This is the axle on which the robot's upper body bows, 15 degrees forward at most. Measure x from its middle. Two ball bearings, bore 25, sit from 41.8 to 53.8 on each side. Outside them go the hubs that carry the body: bore 18, 32 long, starting at x = ±54, each with a 6 x 6 x 28 key, and to be clamped endwise. The drive lever has a bore of 25, a hub from -36 to 4 and an 8 x 7 x 36 key; an encoder ring, bore 25, sits from 14 to 30. Lever and both hubs must stand in phase. An actuator pushes the lever with up to 2,200 N at x = 0, which makes 168 N m, shared by the two hubs. Forty a year, dry, indoors.

Torque enters in the middle and leaves at both ends, so each end carries 84 N m. On an 18 mm end with a 3.5 mm keyway, taking 14.5 mm as the sound core, that is about 140 MPa of shear, too much for a soft steel; C45 takes it. Bending is mild: 2,200 N over the 96 mm between bearings gives 53 N m, or 58 MPa on the 21 mm left under the lever's keyway.

The bar is turned with a step at ±54 on each side. It ends at ±85.5, half a millimetre inside each hub, so an M8 screw in the end draws the hub hard against the step and not against the bearing.

All three keyways lie on one line and are milled in one clamping, which keeps lever and hubs in phase. The 25 mm diameter is ground to 24.97, so that bearings, lever and ring slide on.

CAD program (build123d, mm):

```python
"""Waist shaft. It lies along z, which is the brief's x, with z = 0 at its middle; the keyways open towards the program's own x."""

import math
from build123d import *

WHEEL_W = 32
TRACK = 400
WAIST_Y, WAIST_Z = 65, 770
SHOULDER_Y, SHOULDER_Z = 88, 1215
ARM_X = 214
NECK_Y = 76
BEZEL_WALL = 3.3
HIP_SCREWS, HIP_PEGS = ([(-114, y), (114, y)] for y in (10, 90))
TORSO_Y = 80
SPINE_T = 8
POST_WAIST = 73
POST_BACK = 94
POST_CHEST = 116
COLLAR_SCREW_X = 29
DISPLAY_SIZE = (520, 34, 335)
CARRIER_T = 8
VESA = 100
CARRIER_Y = BEZEL_WALL + DISPLAY_SIZE[1]
WRIST_V = -29
WRIST_X = 185
WRIST_PITCH = 30
BACK_SCREW_X = 120
FLOOR_SCREWS = [(-16, 0), (16, 0)]
CARD_D = 44
CARD_SCREWS = (-130, -60)
READER_X = 309
FACE_Z = 85
FACE_SCREWS = [(x, FACE_Z + z) for x in (-60, 60) for z in (-50, 50)]
PRINTER_X = (98, 242)
PRINTER_Y = (-168, -84)
PRINTER_TOP = 711
CASE_T = 1.5
PLATE_Z, PLATE_T = 70, 8
FLOOR_Z = PLATE_Z + PLATE_T
GEAR_X = 170
BRACKET_T = 4
GEAR_SCREWS = [(up, across) for up in (-25, 78) for across in (-30, 30)]
PIVOT_RISE = 12.5
PIVOT_SHOULDER = 10
PIVOT_PLAY = 0.3
BRACKET_HALF = 48
BUSH_FLANGE = (15, 1)
PIVOT_L = 2 * (BRACKET_HALF + BUSH_FLANGE[1] + PIVOT_PLAY - PIVOT_SHOULDER)
PIVOT_SCREWS, PIVOT_DOWELS = ([(0, -y), (0, y)] for y in (14, 30))
POST_THREAD = 12
WHEEL_SEAT = (TRACK - WHEEL_W) / 2 - GEAR_X
CASTORS = [(-114, 176), (114, 176)]
CASTOR_HOLES = 48
TIP_SPOTS = {"right front": (-150, -190), "left front": (150, -190), "right side": (-196, 40), "left side": (196, 40), "tail": (0, 240)}
TIP_HOLES = 40
DROP_SPOTS = [(-197, -185), (197, -185), (0, 274)]
DROP_EARS = 14
HOOP_RISE = 30
HOOP_SCREWS = {side: [(s * x, y) for x, y in row for s in (-1, 1)] for side, row in ((-1, [(35, -207), (150, -207), (228, 18)]), (1, [(221, 48), (172, 160), (108, 232)]))}
POST_COVER = 32
BATTERY_SIZE = (180, 255, 165)
BATTERY_Y = 100
BATTERY_PLAY = 0.3
ANGLE_Y = (10, 175)
ANGLE_HOLE = 18
PAD_SIZE = (170, 40, 6)
PAD_SQUEEZE = 2
POST_BATTERY = BATTERY_SIZE[2] + PAD_SIZE[2] - PAD_SQUEEZE
FRAME_T = 5
FOOT_PITCH = 56
FRAME_POSTS = {"front": ((80, -175), (80, -45)), "rear": ((168, 105), (95, 125))}  # at the foot, at the top
HIGH_HOOP_Z = 587
TOP_PLATE_Z = 711
TRAY_T = 6
SHELF_T = 5
SHELF_Z = HIGH_HOOP_Z + FRAME_T
FRAME_TOP = TOP_PLATE_Z + FRAME_T
TRAY_SCREWS = [(x, y) for x in (-118, 118) for y in (-30, 30)]
PC_HOLES = (212, 124)
SHELF_SCREWS = [(122, -54), (138, -26)]
MODULES = {"Wheel driver": (54, 120, 32, [(-157, -10), (157, -10)]), "Converter": (44, 76, 30, [(-74, 40), (-26, 40)]), "Joint driver": (34, 76, 24, [(17, 40)]),
           "Safety relay": (23, 76, 48, [(49, 40)]), "Contactor": (32, 76, 42, [(80, 40)]), "Control converter": (24, 76, 24, [(65, -55)]), "Drive fuse block": (32, 76, 24, [(97, -55)])}
FUSE_BLOCK, FUSE_X, FUSE_Y = (32, 76, 24), 70, 155  # on a tongue of the lower hoop, just inside the hatch
LIMITER_X = 38
CONTACTOR_X = 105
BASE_BOARD = (140, 90)
BASE_BOARD_AT = (-20, -52)
UPPER_BOARD = (100, 80)
UPPER_BOARD_Z = 1090
BOARD_EDGE = 5
STANDOFF = 10
TOP_LUGS = {"front": (-1, (-45, 45), (-125, -60), [(-30, -68), (30, -68)]), "rear": (1, (-45, 45), (144, 205), [(-30, 152), (30, 152)])}
SHAFT_D = 25
SHAFT_END_D = 18
SLIP = 0.03
KEYS = {SHAFT_END_D: (6, 6, 3.5), SHAFT_D: (8, 7, 4)}  # DIN 6885: width, height, depth in the shaft
PAN_BEARING = (25, 37, 7)
HOUSING_OUT = 12
HUB_DRAW = 0.5
HUB_L = 32
HUB_FACE = 10
HUB_PCD = 43
HUB_KEY = 28
MID_KEY = 36
CHEEK_X = 32
CHEEK_T = 10
CHEEK_PITCH = 50
SIDE_X = CHEEK_X + CHEEK_T + HOUSING_OUT + HUB_FACE
SIDE_T = 6
WAIST_HUB_X, ARM_HUB_X = SIDE_X - HUB_FACE, ARM_X - BRACKET_T / 2 - HUB_FACE
READER_SCREWS = [(-35, -7), (-35, 7)]  # below the axis, across
LEVER = 80
LEVER_T = 8
LEVER_HUB = 40
LEVER_HUB_R = 22
HEEL_Y = WAIST_Y + LEVER
HEEL_STOPS = [(s * (SIDE_X + SIDE_T / 2), HEEL_Y) for s in (-1, 1)]
TILT_X = 99
TILT_IN = TILT_X - LEVER_T / 2
SPINE_SCREWS = (865, 1010, 1155)
COMB_Z = 845
LOWER_COMB_SCREWS, UPPER_COMB_SCREWS = [(-37, 134), (37, 134)], [(-16, COMB_Z), (16, COMB_Z)]
SERVO_SHELF_SCREWS = (112, 124)
DECK_Z = 1258
DECK_SCREWS = (56, 120)
SPEAKER_Z = (945, 1035)
SPEAKER_PITCH = 63
AMPLIFIER, AMPLIFIER_Z = (36, 76, 18), 985
SERVO_HUB, SERVO_HUB_Z = (24, 76, 18), 1088
SERVO_H = 34
HORN_T = 4
HORN_PCD = 20
SERVO_SCREWS = [(x, y) for x in (13, 39) for y in (-11, 11)]
BELT_CENTRES = 57.35
PAN_FLANGE_T = 5
PAN_PCD = 57
PAN_COLUMN = 23
PAN_STOP_Z = 35
BRIDGE_SCREWS = [(-27, 13), (27, 13)]
YOKE_Z = 1316
YOKE_W = 28
LEG_T = 8
YOKE_SCREWS, SLEEVE_SCREW_Y = [(x, y) for x in (-13, 13) for y in (-9, 9)], 19.5
GIMBAL_X = -20
GIMBAL_Y = 23.5
GIMBAL_T = 3
IDLER_GAP = 3
YOKE_X = (GIMBAL_X - GIMBAL_T - IDLER_GAP, GIMBAL_X + SERVO_H + HORN_T)
HEAD_PLATE_Y, HEAD_PLATE_T = -(GIMBAL_Y + GIMBAL_T + SERVO_H + HORN_T), 3
MAST_SCREW_Z = (-26, -12)
PITCH = {3: 0.5, 4: 0.7, 5: 0.8, 6: 1, 8: 1.25, 22: 1.5}
X, Y, Z = Vector(1, 0, 0), Vector(0, 1, 0), Vector(0, 0, 1)
CUT = Mode.SUBTRACT
ON_BASE = (Align.CENTER, Align.CENTER, Align.MIN)


def facing(point, way, across=None):
    """A place whose z points along way."""
    way = Vector(way).normalized()
    across = Vector(across) if across else X if abs(way.Z) > 0.9 else Z
    return Location(Plane(Vector(point), across - way * across.dot(way), way))


def spot(place, *point):
    return (place * Pos(*point)).position


def bolt_circle(pcd, count=4, start=45):
    return [(pcd / 2 * math.cos(a), pcd / 2 * math.sin(a)) for a in (math.radians(start + 360 * k / count) for k in range(count))]


def corners(w, h, x=0, y=0):
    return [(x + i * w / 2, y + j * h / 2) for i in (-1, 1) for j in (-1, 1)]


def bosses(d, points, way, length, mode=Mode.ADD):
    with Locations(*[facing(p, way) for p in points]):
        Cylinder(d / 2, length, align=ON_BASE, mode=mode)


def holes(d, points, way, depth):
    bosses(d, points, way, depth, CUT)


def turned(profile, mode=Mode.ADD):
    """Revolves (radius, z) corners about z."""
    with BuildSketch(Plane.XZ) as half:
        Polygon(*profile, align=None)
    revolve(half.sketch, Axis.Z, mode=mode)


PRINTER_FLOOR = SHELF_Z + SHELF_T
PRINTER_MID = (sum(PRINTER_X) / 2, sum(PRINTER_Y) / 2)
WING_SCREW = (200, -135)
CASE_SCREWS = [(PRINTER_X[1], PRINTER_MID[1], z) for z in (PRINTER_FLOOR + 30, PRINTER_TOP - 25)]
LID_SCREWS = [(PRINTER_X[1] - 22, PRINTER_Y[1], z) for z in (PRINTER_FLOOR + 30, PRINTER_TOP - 25)]
BACK_SCREWS = [(-BACK_SCREW_X, WRIST_V), (BACK_SCREW_X, WRIST_V)]


def level(points, z=0):
    return [(x, y, z) for x, y in points]


def in_edges(places, t):
    """Blind M4 holes in both ends of a cross plate."""
    return [(4, [(hand * SIDE_X, p, t / 2) for p in places], X * -hand, 12, "blind") for hand in (-1, 1)]


def module_screws(length, x=0, y=0):
    return [(x, y - length / 2 + 5), (x, y + length / 2 - 5)]


def board_holes(size, x=0, y=0):
    return [(x + i * (size[0] / 2 - BOARD_EDGE), y + j * (size[1] / 2 - BOARD_EDGE)) for i in ((-1, 0, 1) if size == BASE_BOARD else (-1, 1)) for j in (-1, 1)]


HANDS = (-1, 1)
FEET = [Pos(hand * foot[0], foot[1], FLOOR_Z) * Rot(0, 0, 90 * (which == "rear")) for which, (foot, _) in FRAME_POSTS.items() for hand in HANDS]
FOOT_SCREWS = [tuple(spot(foot, s * FOOT_PITCH / 2, 0))[:2] for foot in FEET for s in (-1, 1)]
DROPS = [facing((x, y, PLATE_Z), -Z) for x, y in DROP_SPOTS]
DROP_SCREWS = [tuple(spot(drop, s * DROP_EARS, 0))[:2] for drop in DROPS for s in (-1, 1)]
CASTOR_SCREWS = [p for spots, pitch in ((CASTORS, CASTOR_HOLES), (TIP_SPOTS.values(), TIP_HOLES)) for at in spots for p in corners(pitch, pitch, *at)]
ANGLES = [*[facing((hand * (BATTERY_SIZE[0] / 2 + BATTERY_PLAY), y, FLOOR_Z), Z, X * hand) for hand in HANDS for y in ANGLE_Y],
          *[facing((x, BATTERY_Y + side * (BATTERY_SIZE[1] / 2 + BATTERY_PLAY), FLOOR_Z), Z, Y * side) for side, x in ((-1, 0), (1, -30))]]
ANGLE_FEET = [tuple(spot(angle, ANGLE_HOLE, 0))[:2] for angle in ANGLES]
MODULE_SCREWS = [p for _, length, _, places in MODULES.values() for x, y in places for p in module_screws(length, x, y)]
FUSE_SCREWS = [p for x in (LIMITER_X, FUSE_X, CONTACTOR_X) for p in module_screws(FUSE_BLOCK[1], x, FUSE_Y)]
CHEEK_THREADS, CHEEK_BORES = ([(s * CHEEK_PITCH / 2, FRAME_TOP - WAIST_Z, CHEEK_T / 2) for s in row] for row in ((-1, 1), (0,)))
SPEAKER_SCREWS = [p for z in SPEAKER_Z for p in corners(SPEAKER_PITCH, SPEAKER_PITCH, 0, z)]
UPPER_BOARD_SCREWS = board_holes(UPPER_BOARD[::-1], TORSO_Y, UPPER_BOARD_Z)
AMPLIFIER_SCREWS = [(TORSO_Y + y, AMPLIFIER_Z) for _, y in module_screws(AMPLIFIER[1])]
SERVO_HUB_SCREWS = [(x, SERVO_HUB_Z) for _, x in module_screws(SERVO_HUB[1])]
MAST_SCREWS = [(YOKE_X[0] - LEG_T / 2, z) for z in MAST_SCREW_Z]
WRIST_SCREWS = corners(2 * WRIST_X, WRIST_PITCH, 0, WRIST_V)
PAN_SERVO_Y, PAN_TOP = NECK_Y + BELT_CENTRES, YOKE_Z - DECK_Z
SHAFT_ENDS = {"Waist shaft": WAIST_HUB_X + HUB_L - HUB_DRAW, "Shoulder shaft": ARM_HUB_X + HUB_L - HUB_DRAW}
MID_KEYS = {"Waist shaft": (LEVER_T - LEVER_HUB) / 2, "Shoulder shaft": -TILT_IN - LEVER_HUB / 2}
POSTS = {"Cover post": POST_COVER, "Battery post": POST_BATTERY, "Waist post": POST_WAIST, "Back post": POST_BACK, "Chest post": POST_CHEST}
PULLEY_FACE, PULLEY_FLANGE, PULLEY_HUB = 10.3, 1.2, 7.5
PULLEY_END = PULLEY_FACE / 2 + PULLEY_FLANGE
FACE_BACK = HEAD_PLATE_Y - HEAD_PLATE_T
TAPPED = {
    "Base plate": [(8, level(FOOT_SCREWS), Z, PLATE_T), (6, level(HOOP_SCREWS[-1] + HOOP_SCREWS[1] + CASTOR_SCREWS), Z, PLATE_T), (5, level(ANGLE_FEET), Z, PLATE_T),
                   (3, level(DROP_SCREWS), Z, PLATE_T)],
    "Pivot block": [(6, level(PIVOT_SCREWS, -PIVOT_RISE), Z, 11, "blind"), *[(6, [(0, s * PIVOT_L / 2, 0)], Y * -s, 13, "blind") for s in (-1, 1)]],
    "Spring post": [(6, [(0, 0, 0)], Z, POST_THREAD + 0.5)],
    "Computer strap": [(4, [(s * PC_HOLES[0] / 2, 0, 0) for s in HANDS], Z, FRAME_T)],
    "Upper hoop": [(5, level(SHELF_SCREWS), Z, FRAME_T)],
    "Lower hoop": [(4, level(TRAY_SCREWS + FUSE_SCREWS), Z, FRAME_T)],
    "Top plate": [(4, level(HIP_SCREWS + LOWER_COMB_SCREWS), Z, FRAME_T), (5, level(TOP_LUGS["front"][3] + TOP_LUGS["rear"][3] + HEEL_STOPS), Z, FRAME_T)],
    "Electronics tray": [(4, level(MODULE_SCREWS), Z, TRAY_T), (3, level(board_holes(BASE_BOARD, *BASE_BOARD_AT)), Z, TRAY_T)],
    "Waist cheek": [(6, CHEEK_THREADS, Y, 14, "blind"), (3, [(y, up, 0) for up, y in READER_SCREWS], Z, CHEEK_T)],
    "Hub": [(5, level(bolt_circle(HUB_PCD), 2), Z, HUB_FACE - 2)],
    "Waist lever": [(6, [(0, LEVER_HUB_R + 0.5, LEVER_HUB / 2)], -Y, LEVER_HUB_R - SHAFT_D / 2 + 2)],
    "Side plate": [(3, level(UPPER_BOARD_SCREWS + [(SHOULDER_Y + y, SHOULDER_Z + up) for up, y in READER_SCREWS]), Z, SIDE_T), (4, level(AMPLIFIER_SCREWS), Z, SIDE_T)],
    "Spine plate": [*in_edges(SPINE_SCREWS, SPINE_T), (3, level(SPEAKER_SCREWS), Z, SPINE_T), (4, level(UPPER_COMB_SCREWS + SERVO_HUB_SCREWS), Z, SPINE_T)],
    "Servo shelf": in_edges(SERVO_SHELF_SCREWS, SPINE_T),
    "Neck deck": [*in_edges(DECK_SCREWS, SPINE_T), (4, [(x, NECK_Y + y, 0) for x, y in bolt_circle(PAN_PCD)] + [(x, PAN_SERVO_Y - y, 0) for x, y in BRIDGE_SCREWS], Z, SPINE_T)],
    "Screen carrier": [(6, level(WRIST_SCREWS), Z, CARRIER_T), (4, level(BACK_SCREWS), Z, CARRIER_T)],
    "Pan housing": [(3, [(s * COLLAR_SCREW_X, 0, 0) for s in HANDS], Z, PAN_FLANGE_T), *[(4, [(0, s * PAN_COLUMN, PAN_STOP_Z)], Y * -s, 7) for s in (-1, 1)]],
    "Pan shaft": [(3, level(YOKE_SCREWS + [(0, -SLEEVE_SCREW_Y), (0, SLEEVE_SCREW_Y)], PAN_TOP), -Z, 6)],
    **{name: [(8, [(0, 0, s * end)], Z * -s, 17, "blind") for s in HANDS] for name, end in SHAFT_ENDS.items()},
    **{name: [(4, [(0, 0, 0)], Z, 11, "blind"), (4, [(0, 0, length)], -Z, 11, "blind")] for name, length in POSTS.items()},
    "Yoke": [(3, [(x, YOKE_W / 2, z) for x, z in MAST_SCREWS], -Y, 7, "blind")],
    "Gimbal": [(4, [(0, GIMBAL_Y + GIMBAL_T, 0)], -Y, GIMBAL_T)],
    "Spring anchor": [(4, [(0, 0, 0)], Z, 11, "blind")],
    # bought units
    "Wheel gearhead": [(6, level(GEAR_SCREWS), -Z, 14)],
    "Wheel axle": [(6, [(0, 0, WHEEL_SEAT + WHEEL_W - 0.5)], -Z, 17)],
    "Ticket printer": [(3, [(x - CASE_T, y, z) for x, y, z in CASE_SCREWS], -X, 7), (3, [(x, y - CASE_T, z) for x, y, z in LID_SCREWS], -Y, 7), (6, [(*WING_SCREW, PRINTER_FLOOR)], Z, 12)],
    "Touch display": [(4, [(x, CARRIER_Y, z) for x, z in corners(VESA, VESA)], -Y, 10)],  # VESA 100
    "Card reader": [(3, [(READER_X, CARD_D - 4, v) for v in CARD_SCREWS], -Y, 8)],
    "Floor sensor": [(3, level(FLOOR_SCREWS), Z, 7)],
    "Face display": [(3, [(x, FACE_BACK, z) for x, z in FACE_SCREWS], -Y, 6.5)],
    "Servo case": [(3, level(SERVO_SCREWS), Z, 7), (4, [(0, 0, 0)], Z, 9)],
    "Servo horn": [(3, level(bolt_circle(HORN_PCD), SERVO_H), Z, HORN_T)],
    "Pan pulley": [(4, [(PAN_BEARING[0] / 2 - 0.5, 0, 0)], X, 11)],
    "Servo pulley": [(4, [(3.4, 0, -PULLEY_END - PULLEY_HUB / 2)], X, 4.6)],
    "Encoder ring": [(4, [(0, SHAFT_D / 2 - 0.5, 14)], Y, 7)],
    "Board standoff": [(3, [(0, 0, STANDOFF)], -Z, 6.5)],
    "Hoop standoff": [(6, [(0, 0, HOOP_RISE)], -Z, 12)],
    "Panel nut": [(22, [(0, 0, 0)], Z, 5)],
}


def tap(piece):
    for d, mouths, way, depth, *blind in TAPPED[piece]:
        holes(d, mouths, way, depth)
        if blind:
            holes(d - PITCH[d], mouths, way, depth + 3 * PITCH[d])


def shaft_keyways(name):
    """Middle, length, width and floor of each keyway."""
    end = SHAFT_ENDS[name] + HUB_DRAW - HUB_L / 2
    seats = [(-end, HUB_KEY, SHAFT_END_D), (end, HUB_KEY, SHAFT_END_D), (MID_KEYS[name], MID_KEY, SHAFT_D)]
    return [(middle, length, KEYS[d][0], d / 2 - KEYS[d][2]) for middle, length, d in seats]


name = "Waist shaft"

end, r, small = SHAFT_ENDS[name], (SHAFT_D - SLIP) / 2, (SHAFT_END_D - SLIP) / 2
step = end + HUB_DRAW - HUB_L
half = [(r, step - 0.3), (r - 0.3, step), (small, step), (small, end - 1), (small - 1, end), (0, end)]
with BuildPart() as shaft:
    turned([*half, *((a, -z) for a, z in reversed(half))])
    for middle, length, width, floor in shaft_keyways(name):
        with BuildSketch(Plane((floor, 0, middle), Z, X)):
            SlotOverall(length, width)
        extrude(amount=width, mode=CUT)
    tap(name)

result = shaft.part
```
